The rear of a small brushed motor is closed by a part that carries the rotor's bearing and both terminals. Datum: the can's rear rim and axis.

- Can: 31 mm inside, 33 mm outside. Four 2 mm tabs, at 45° and every 90°, fold inwards to 14.5 mm radius, their front faces 2 mm inside.
- Bearing: 5.02 mm across, from 0.3 to 3.3 mm behind.
- Terminals: 0.5 × 3.4 mm strips, 12 mm off axis at 0° and 180°; shoulders 0.5 mm behind, staking lugs 2.5 mm behind.
- Brushes: within 12.5 mm radius. The magnet starts 4.8 mm inside.
- During closing, two 1.2 mm pins lift the brushes from behind, swinging on 6.5 mm radius between 125° and 180°, and between 305° and 360°.
- An anvil must reach the 1.97 mm shaft's end.
- Insulation for 12 V, at up to 90 °C.
- 200,000 a year.

The two terminals must be insulated from each other and from the can, so the cap is plastic. Moulding also gives the bearing seat, slots and ledges in one shot. Glass-filled nylon stays stiff round the bearing when warm.

A 30.95 mm spigot, 3.5 mm long, centres the cap in the can, and a rim rests on the can's edge. The tabs fold into four notches and bear on ledges there. The notches nearly reach the spigot's bore, so pads thicken the wall inside them.

The floor is 2 mm, to suit the terminals' lugs. Their slots are 3.32 mm long and grip by 0.08 mm, and a rib behind each head stops it leaning outwards.

The bearing pocket is 4.96 mm, 0.06 mm tight, in an 8 mm boss that stands out behind. A 2.5 mm hole in its end admits the anvil but keeps the bearing in. Two arc slots, 1.6 mm wide, let the lifting pins swing. Spigot and notches have draft.

The part in FreeCAD (millimetres):

```python
"""End cap. Z runs forward along the axis, with its origin at the can's front face; the can's rear rim is at z = -22."""

import math

import FreeCAD as App
import Part
from FreeCAD import Vector

RUN = 0.03
ROTOR_PLAY = 0.5
PRESS, PRESS_FORMED = 0.02, 0.06  # interference in machined or sized seats, and in moulded or stamped ones
CAN_D = 33
CAN_L = 22
CAN_T = 1
NOSE_H = 3.2
TAB_FOLD = 1
TAB_ANGLES = range(45, 360, 90)
BEARING_D = 5
BEARING_L = 3
CAP_RIM, CAP_FLOOR, CAP_NOTCH_W, CAP_NOTCH_R, NOTCH_DRAFT = 2.5, 2, 3, 14.1, 3
SPIGOT_D, SPIGOT_BORE, SPIGOT_L, CAP_DRAFT = 30.95, 27.8, 3.5, 1
CAP_BOSS_D, CAP_BOSS_FLOOR, RIB_W, RIB_H, CAP_FILLET = 8, 1.2, 1.2, 3, 0.5
ANVIL_HOLE = 2.5  # lets an anvil back the shaft while the pinion is pressed on
LIFT_R, LIFT_W, LIFT_ANGLE, LIFT_ARC = 6.5, 1.6, 125, 55  # slots for the two pins that lift the brushes
TERMINAL_R = 12
TERMINAL_T = 0.5
TERMINAL_W = 3.4
TERMINAL_GRIP = 0.08
CORE_L = 7
INSULATOR_T = 0.8
INSULATOR_HUB_L = 0.8
SLEEVE_L = 6
ROTOR_SPACER_L = 4.2
WASHER_T = 0.3
FRONT_BEARING_Z = NOSE_H - CAN_T - BEARING_L
FRONT_WASHER_Z = FRONT_BEARING_Z - ROTOR_PLAY / 2 - WASHER_T
CORE_Z = FRONT_WASHER_Z - ROTOR_SPACER_L - INSULATOR_HUB_L - INSULATOR_T - CORE_L / 2
SLEEVE_Z = CORE_Z - CORE_L / 2 - INSULATOR_T - INSULATOR_HUB_L
REAR_WASHER_Z = SLEEVE_Z - SLEEVE_L - WASHER_T
REAR_BEARING_Z = REAR_WASHER_Z - ROTOR_PLAY / 2 - BEARING_L
CAP_BACK = -CAN_L - CAP_RIM
FLOOR_Z = CAP_BACK + CAP_FLOOR
LEDGE_Z = -CAN_L + TAB_FOLD + CAN_T
BOSS_Z = REAR_BEARING_Z - CAP_BOSS_FLOOR


def around(shape, angles):
    return [shape.rotated(Vector(0, 0, 0), Vector(0, 0, 1), angle) for angle in angles]


def polar(radius, angle, z=0):
    a = math.radians(angle)
    return Vector(radius * math.cos(a), radius * math.sin(a), z)


def round_bottom(shape, z, radius):
    edges = [e for e in shape.Edges if abs(e.CenterOfMass.z - z) < RUN]
    return shape.makeFillet(radius, edges)


def cap_notches():
    height = LEDGE_Z - CAP_BACK
    sections = []
    for z, inset in ((CAP_BACK, 0), (LEDGE_Z, height * math.tan(math.radians(NOTCH_DRAFT)))):
        x1, x2 = CAP_NOTCH_R + inset, CAP_NOTCH_R + 2 * CAP_NOTCH_W - inset
        y = CAP_NOTCH_W / 2 - inset
        sections.append(Part.makePolygon([
            Vector(x1, -y, z), Vector(x2, -y, z), Vector(x2, y, z), Vector(x1, y, z), Vector(x1, -y, z),
        ]))
    return around(Part.makeLoft(sections, True, True), TAB_ANGLES)


def lift_slot():
    start, end = LIFT_ANGLE, LIFT_ANGLE + LIFT_ARC
    middle = (start + end) / 2
    inner, outer = LIFT_R - LIFT_W / 2, LIFT_R + LIFT_W / 2
    start_tip = polar(LIFT_R, start, CAP_BACK) + polar(LIFT_W / 2, start - 90)
    end_tip = polar(LIFT_R, end, CAP_BACK) + polar(LIFT_W / 2, end + 90)
    a, b = polar(outer, start, CAP_BACK), polar(outer, end, CAP_BACK)
    c, d = polar(inner, end, CAP_BACK), polar(inner, start, CAP_BACK)
    wire = Part.Wire([
        Part.Arc(a, polar(outer, middle, CAP_BACK), b).toShape(),
        Part.Arc(b, end_tip, c).toShape(),
        Part.Arc(c, polar(inner, middle, CAP_BACK), d).toShape(),
        Part.Arc(d, start_tip, a).toShape(),
    ])
    return Part.Face(wire).extrude(Vector(0, 0, CAP_FLOOR))


rim = Part.makeCylinder(CAN_D / 2, CAP_RIM, Vector(0, 0, CAP_BACK))
boss = Part.makeCylinder(CAP_BOSS_D / 2, CAP_BACK - BOSS_Z, Vector(0, 0, BOSS_Z))
boss = round_bottom(boss, BOSS_Z, CAP_BOSS_FLOOR / 2)

slope = math.tan(math.radians(CAP_DRAFT))
spigot = Part.makeCone(SPIGOT_D / 2, SPIGOT_D / 2 - SPIGOT_L * slope, SPIGOT_L, Vector(0, 0, -CAN_L))
bore_l = SPIGOT_L - CAN_L - FLOOR_Z
bore = Part.makeCone(SPIGOT_BORE / 2, SPIGOT_BORE / 2 + bore_l * slope, bore_l, Vector(0, 0, FLOOR_Z))
bore = round_bottom(bore, FLOOR_Z, CAP_FILLET)
cap = rim.multiFuse([boss, spigot]).removeSplitter().cut(bore)

# ribs behind the terminals, pads behind the notches
rib = Part.makeBox(CAP_FLOOR, RIB_W, RIB_H, Vector(TERMINAL_R + TERMINAL_T / 2, -RIB_W / 2, FLOOR_Z))
pad_w = CAP_NOTCH_W + 2 * RIB_W
pad = Part.makeBox(CAP_FLOOR, pad_w, RIB_H, Vector(CAP_NOTCH_R - RIB_W, -pad_w / 2, FLOOR_Z))
cap = cap.multiFuse(around(rib, (0, 180)) + around(pad, TAB_ANGLES)).removeSplitter()

cap = cap.cut(cap_notches())
cap = cap.cut(around(lift_slot(), (0, 180)))

anvil_hole = Part.makeCylinder(ANVIL_HOLE / 2, FLOOR_Z - BOSS_Z, Vector(0, 0, BOSS_Z))
bearing_seat = Part.makeCylinder(
    (BEARING_D + PRESS - PRESS_FORMED) / 2, FLOOR_Z - REAR_BEARING_Z, Vector(0, 0, REAR_BEARING_Z)
)
cap = cap.cut(bearing_seat).cut(anvil_hole)

terminal_w = TERMINAL_W - TERMINAL_GRIP
terminal_slot = Part.makeBox(
    TERMINAL_T, terminal_w, CAP_FLOOR, Vector(TERMINAL_R - TERMINAL_T / 2, -terminal_w / 2, CAP_BACK)
)
cap = cap.cut(around(terminal_slot, (0, 180)))

result = cap.removeSplitter()
Part.show(result)
```
